Design the carrier for the sensing end of a shaft. Datum: the bearing housing's flange, z = 0, on the shaft's axis.

- Housing: pilot 195.96 mm, 4.5 high. M5 threads on a 214 circle, six from 30°.
- Encoder ring: 115 across, z 27 to 37. Two readheads, 17 x 36 x 16, at x ±66.8, fitted and adjusted from outside. Their brackets need M4 at x ±86.3, y ±8.
- Slip ring: 59.9 body, four M4 on a 72 circle from 45°.
- Circuit board: M3 at 62 x 30, centred on y 66. Earth: M4 at y -88.
- Cap: 228.1 bore, centred by the carrier. Radial M5 at z 67, 0° and 180°.
- Balance plates on the outer end, z 82 at most: M5 on a 212 circle, 15° either side of both axes.

It offsets a motor at the shaft's other end, so it should weigh at least 7 kg. 40 a year.

Here weight is wanted. In C45 steel the carrier comes to about 7.9 kg; in aluminium it would be under 3. It is turned from solid round bar, as the plate leaves only a 60 mm hole, drilled in jigs, milled for its windows and nickel plated.

The shape is a tube, 228 outside and 196 inside, with a plate across it. The bore fits the housing's pilot and the outside centres the cap. The plate is 8 thick and starts at z 40, 3 mm above the encoder ring. Its 60 mm centre hole locates the slip ring, and the threads for brackets, board and earth go through it.

Two windows, 28 x 66, let the readheads in from outside. The reading gap can be seen and set through them, and the heads' cables come out beside them.

The tube ends at z 79, where its 16 mm wall has eight threads for the balance plates. The housing's screws are sunk 49 deep in the wall, so 40 mm screws reach.

The part in CadQuery (millimetres):

```python
"""Encoder carrier."""

import math
import cadquery as cq

BOSS_L = 123
CAP_SCREW_Z = 12
BEARING = (120, 165, 22)
SPACER_L = 10
BEARING_AT = 14
FLANGE_AT = BEARING_AT + 2 * BEARING[2] + SPACER_L
UNIT_D = 228
UNIT_PILOT = 196
UNIT_L = 79
UNIT_SCREW_R = 107
RING, READHEAD, READ_GAP, PLATE_T, PLATE_AT = (95, 115, 10), (17, 36, 16), 0.8, 8, 40
HEAD_SLOTS = [(19.5, -8), (19.5, 8)]
HEAD_WINDOW, HEAD_WINDOW_AT, TOOLING_HOLES = (28, 66, 4.5), (64, 11), [(-50, -60), (50, -60)]
BALANCE_SCREW_R = 106
BOARD_PITCH = (62, 30)
BOARD_R = 66
SLIP_RINGS = {"Azimuth": (80, 401, 42, 19), "Pitch": (60, 126, 24, 44), "Roll": (60, 102, 24, 18)}  # body and its length, neck and its length
EARTH_AT = (0, -88)
SLIP_FLANGE = (12, 5)


def polar(r, angle):
    return r * math.cos(math.radians(angle)), r * math.sin(math.radians(angle))


def top(z):
    return cq.Workplane("XY", origin=(0, 0, z))


def broken(profile):
    """The corners of a half section; a third number is the chamfer at that corner."""
    points = []
    for k, (r, z, *edge) in enumerate(profile):
        for other in (profile[k - 1], profile[(k + 1) % len(profile)]) if edge else ():
            share = edge[0] / math.dist((r, z), other[:2])
            points.append((r + (other[0] - r) * share, z + (other[1] - z) * share))
        points += [] if edge else [(r, z)]
    return points


def readhead_r(scale):
    return scale[1] / 2 + READ_GAP + READHEAD[0] / 2


UNIT_OUTSIDE = [(UNIT_PILOT / 2, 0, 0.5), (UNIT_D / 2, 0, 0.5), (UNIT_D / 2, UNIT_L, 1)]
CARRIER = [*UNIT_OUTSIDE, (UNIT_PILOT / 2, UNIT_L, 1), (UNIT_PILOT / 2, PLATE_AT + PLATE_T, 2), (SLIP_RINGS["Roll"][0] / 2, PLATE_AT + PLATE_T, 1), (SLIP_RINGS["Roll"][0] / 2, PLATE_AT, 0.5), (UNIT_PILOT / 2, PLATE_AT, 2)]
PLATE_FACE = top(PLATE_AT + PLATE_T)
HEAD_WINDOWS = [(side * HEAD_WINDOW_AT[0], HEAD_WINDOW_AT[1]) for side in (1, -1)]
BRACKET_SCREWS = [(side * (readhead_r(RING) + x), y) for side in (1, -1) for x, y in HEAD_SLOTS]
BALANCE_ANGLES = [square + off for square in range(0, 360, 90) for off in (15, 75)]

carrier = cq.Workplane("XZ").polyline(broken(CARRIER)).close().revolve(360, (0, 0, 0), (0, 1, 0))

# each readhead goes in through a window, in which its gap and its lamp are seen
windows = cq.Sketch().push(HEAD_WINDOWS).rect(*HEAD_WINDOW[:2]).reset().vertices().fillet(HEAD_WINDOW[2])
carrier = carrier.copyWorkplane(PLATE_FACE).placeSketch(windows).cutBlind(-PLATE_T)

# sleeve screws
carrier = carrier.copyWorkplane(top(UNIT_L)).polarArray(UNIT_SCREW_R, 30, 360, 6).cboreHole(5.5, 9.5, UNIT_L - 30)

# tooling holes
carrier = carrier.copyWorkplane(PLATE_FACE).pushPoints(TOOLING_HOLES).hole(8)

# readhead bracket screws, M4
carrier = carrier.copyWorkplane(PLATE_FACE).pushPoints(BRACKET_SCREWS).hole(4)

# slip ring screws, M4
carrier = carrier.copyWorkplane(PLATE_FACE).polarArray((SLIP_RINGS["Roll"][0] + SLIP_FLANGE[0]) / 2, 45, 360, 4).hole(4)

# board screws, M3
carrier = carrier.copyWorkplane(PLATE_FACE).center(0, BOARD_R).rarray(*BOARD_PITCH, 2, 2).hole(3)

# earth screw, M4
carrier = carrier.copyWorkplane(PLATE_FACE).pushPoints([EARTH_AT]).hole(4)

# balance plate screws, M5 with 16 of thread; a blind hole ends in the drill's point
balance_tap = (
    cq.Workplane("XZ")
    .polyline([(0, 0), (2.5, 0), (2.5, -16), (2.1, -16), (2.1, -19), (0, -19 - 2.1 / math.tan(math.radians(59)))])
    .close()
    .revolve(360, (0, 0, 0), (0, 1, 0))
    .val()
)
carrier = (
    carrier.copyWorkplane(top(UNIT_L))
    .pushPoints([polar(BALANCE_SCREW_R, a) for a in BALANCE_ANGLES])
    .cutEach(lambda loc: balance_tap.moved(loc), True)
)

# roll cap screws, M5, through the rim on both sides
cap_taps = (
    cq.Workplane("YZ", origin=(0, 0, BOSS_L + CAP_SCREW_Z - FLANGE_AT))
    .circle(2.5)
    .extrude(UNIT_D / 2 + 1, both=True)
)
carrier = carrier.cut(cap_taps)

result = carrier
```
